- Hinge pin for the sprung arm that carries a drive wheel; the arm swings 5 degrees each way.
- Datum: the inboard face of the frame wall, y 0, measured outward along the pin.
- Wall: y 0 to 4. Lug: y 51 to 55. Both are steel and reamed to 16 in line; welding may shift either by 0.5.
- Arm between them, 44 wide, with a lined flange bush of bore 16 at each end.
- Load: up to 1.1 kN at each bush, in opposite directions, as the wheel overhangs the arm. Bush centres at y 9.5 and 45.5.
- A cross plate stands 18 from the pin's axis.
- The pin goes in from inboard and must come out again for service.
- Spray from wet floors. 400 a year.

A pin that must come out again gets a head at one end and a clip at the other. The head is 24 mm across and 3 thick, which leaves 6 mm to the cross plate. The far end has a 12 mm groove, 1.35 wide, for a standard E-clip, with a 2.5 mm land beyond it.

Between head and clip there are 56 mm for the 55 over wall and lug. That leaves half a millimetre at each end for weld error.

The journal is 15.94 mm, so it turns freely in the lined bushes. Load is no difficulty: the opposed forces bend the pin with about 6 N m, or 15 MPa.

It is turned from C45 bar in one piece. Zinc keeps off rust; 8 µm of it leave the journal at 15.96 mm, still free in its bushes.

The part in OpenSCAD (millimetres):

```openscad
// Swing pin. z runs outward from the underside of the head, which lies at the brief's y -0.5.
// WALL_Y and LUG_Y are the middles of the two plates, measured from the middle of the vehicle.

$fn = 96;

EDGE = 0.5;
WELD_PLAY = 0.5;  // at each end of a pin that spans a welded frame
PLATE_T = 4;
WALL_Y = 160;
LUG_Y = 211;
PIN_D = 16;
JOURNAL_D = PIN_D - 0.06;
PIN_HEAD_D = 24;
PIN_HEAD_T = 3;
CLIP_GROOVE_D = 12;
CLIP_GROOVE_W = 1.35;
CLIP_LAND = 2.5;
SWING_PIN_GRIP = LUG_Y - WALL_Y + PLATE_T + 2 * WELD_PLAY;

// The half section of a journal that ends in a clip groove, from the head to the chamfered tip.
function clip_end(grip) =
    let (r = JOURNAL_D / 2,
         groove_r = CLIP_GROOVE_D / 2,
         land = grip + CLIP_GROOVE_W,
         end = land + CLIP_LAND)
    [
        [r, 0],
        [r, grip],
        [groove_r, grip],
        [groove_r, land],
        [r, land],
        [r, end - EDGE],
        [r - EDGE, end],
        [0, end]
    ];

module pin(grip) {
    rotate_extrude()
        polygon(concat(
            [
                [0, -PIN_HEAD_T],
                [PIN_HEAD_D / 2 - EDGE, -PIN_HEAD_T],
                [PIN_HEAD_D / 2, -PIN_HEAD_T + EDGE],
                [PIN_HEAD_D / 2, 0]
            ],
            clip_end(grip)
        ));
}

pin(SWING_PIN_GRIP);
```
